A cinema camera of up to 2 kg rides on a drone between two side links, and this is the right one. With the camera level and the damper's axis as datum (x forward, y up), its M4 threads lie at (58.5, 20.5), (58.5, 99.5), (51, 61.5) and (70, 45). The damper consists of two gel halves with 25 mm flanges and 14 mm necks, each 2 mm long, which enter from both faces. A second link sweeps across the outer face with only 0.3 mm of air, while the inner face lies on the camera. In hard manoeuvres the damper loads the link with up to 85 N. The yearly need is 200.

Everything lies in one plane, so a routed 4 mm phenolic plate suits; 4 mm also lets the two gel necks meet.

A 27 mm disc backs the gel flanges. From it a 16 mm bar runs to the lowest camera hole and a second one rises to the top hole. Two 6.3 mm radius lugs carry the holes that lie off the bar's line. The fillets are 60 mm at the disc, 12 mm in the elbow and 5 mm at the lugs.

The lowest hole sees the most bending: 85 N x 62 mm = 5,270 N mm. Counting the countersink as if it went right through, the section modulus is 140 mm³ and the stress 38 MPa, which this laminate bears.

Since the other link passes so close, all four holes are countersunk to 9 mm on the outer face and the heads lie flush. That makes the piece right-handed.

The part in build123d (millimetres):

```python
"""Rear link. The right one, drawn at no tilt: x forward, y up. The camera is held by ISO 10642 M4 x 10 screws, and at the front lug or the knee by an ISO 4762 M4 x 16 with a washer, which clamps the front link too."""

from build123d import *

M4_CLEAR = 4.3
M4_SINK = 9
GEL_NECK = 14
LINK_T, LINK_W, BOSS_D, FLARE_R = 4, 16, 27, 60
KNEE, REAR_TIP, REAR_LUGS, REAR_LUG_R = (58.5, 20.5), (58.5, 99.5), [(51, 61.5), (70, 45)], 6.3


def sharp(sketch):
    """The corners of an outline at which two edges meet at an angle."""
    found = []
    for vertex in sketch.vertices():
        ways = [edge % end for edge in sketch.edges() for end in (0, 1) if (edge @ end - Vector(vertex)).length < 1e-4]
        if ways[0].cross(ways[1]).length > 0.01:
            found.append(vertex)
    return found


with BuildPart() as link:
    with BuildSketch() as outline:
        Circle(BOSS_D / 2)
        SlotCenterPoint((KNEE[0] / 2, KNEE[1] / 2), KNEE, LINK_W)
        fillet(sharp(outline), FLARE_R)
        SlotCenterPoint((KNEE[0], (KNEE[1] + REAR_TIP[1]) / 2), REAR_TIP, LINK_W)
        fillet(sharp(outline), 12)
        with Locations(*REAR_LUGS):
            Circle(REAR_LUG_R)
        fillet(sharp(outline), 5)
    extrude(amount=LINK_T)
    Hole(GEL_NECK / 2)
    with Locations((0, 0, LINK_T)), Locations(KNEE, REAR_TIP, *REAR_LUGS):  # the heads lie flush, so that the front link passes over them
        CounterSinkHole(M4_CLEAR / 2, M4_SINK / 2, counter_sink_angle=90)

result = link.part
```
